Under the tail of a round robot cleaner a washable pad wipes the floor behind the wheels. From the point under the body's centre, x forward, the room in front ends at x −16, where a brush guard begins, and the tyres begin at x −14; the body's radius is 165 mm and the pad may reach past it. A plate 4 mm above the floor presses the pad down with 3.4 N. The plate carries six patches of hook tape, 20 × 30 mm, at (−48, ±100), (−110, ±70), (−140, 0) and (−70, 0). Their loop halves, of the same size, will be sewn onto the pad's top at the same places. Water drips onto the pad at x −47, at y ±18 and ±52. A woven edging 4 mm wide will be sewn round it. It is machine washed, and 50,000 a year go out with new robots.

The pad has to spread water that arrives at four points, so it needs some thickness to wick in: 4 mm of quilted microfibre, which fills the space under the plate. It is flat and soft, so a steel-rule die cuts it in one stroke.

The rear edge is an arc of 169.4 mm radius. With its edging the pad comes to 170 mm, 5 mm beyond the body, so it wipes closer to a wall than the body can get when the tail is turned to it. Along a wall at the robot's side it doesn't: the shoulders with their edging reach only 154 mm from the middle, against the body's 165 mm, and leave a strip at least 11 mm wide unwiped. The front edge is at x −19.6, clear of guard and tyres, and ahead of the drip points, so the water lands on cloth. It is about 208 mm wide in front and a little over 300 mm at its shoulders. The corners are rounded to about 19 mm, so the edging can be sewn round without folds.

Its area is about 0.036 m², so 3.4 N gives only some 95 Pa: enough for daily wiping, not for scrubbing dried stains.

CAD program (build123d, mm):

```python
"""Mop cloth."""

import math
from functools import cache
from build123d import *

DRAFT = 0.6
MOP_R = 170
MOP_T = 4
MOP_FRONT = (-19, 104)
MOP_SHOULDER_X = -60


def chord(r, a):
    return math.sqrt(r * r - a * a)


def prism(sketch, start, end, lean=DRAFT, mode=Mode.ADD, on=Plane.XY):
    """Extrudes a sketch from one level of a plane to another; its sides lean in by the draft on the way."""
    with BuildPart() as feature:
        extrude(sketch, amount=end - start, dir=(0, 0, 1))
    solids = feature.solids()
    if lean:
        sides = lambda solid: [f for f in solid.faces() if abs(f.normal_at().Z) < 0.5]
        solids = [solid.draft(sides(solid), Plane.XY, math.copysign(lean, end - start)) for solid in solids]
    add([on.offset(start) * solid for solid in solids], mode=mode)


def mop_plan(inset=0):
    r, x0, y0 = MOP_R - inset, MOP_FRONT[0] - inset, MOP_FRONT[1] - inset * 0.4
    x1 = MOP_SHOULDER_X - inset
    with BuildSketch() as s:
        with BuildLine():
            ThreePointArc((x1, chord(r, x1)), (-r, 0), (x1, -chord(r, x1)))
            Polyline((x1, -chord(r, x1)), (x0, -y0), (x0, y0), (x1, chord(r, x1)))
        make_face()
        fillet(s.vertices(), 20 - inset)
    return s.sketch


@cache
def make_mop_cloth():
    with BuildPart() as p:
        prism(mop_plan(0.6), 0, MOP_T, 0)
    return p.part


result = make_mop_cloth()
```
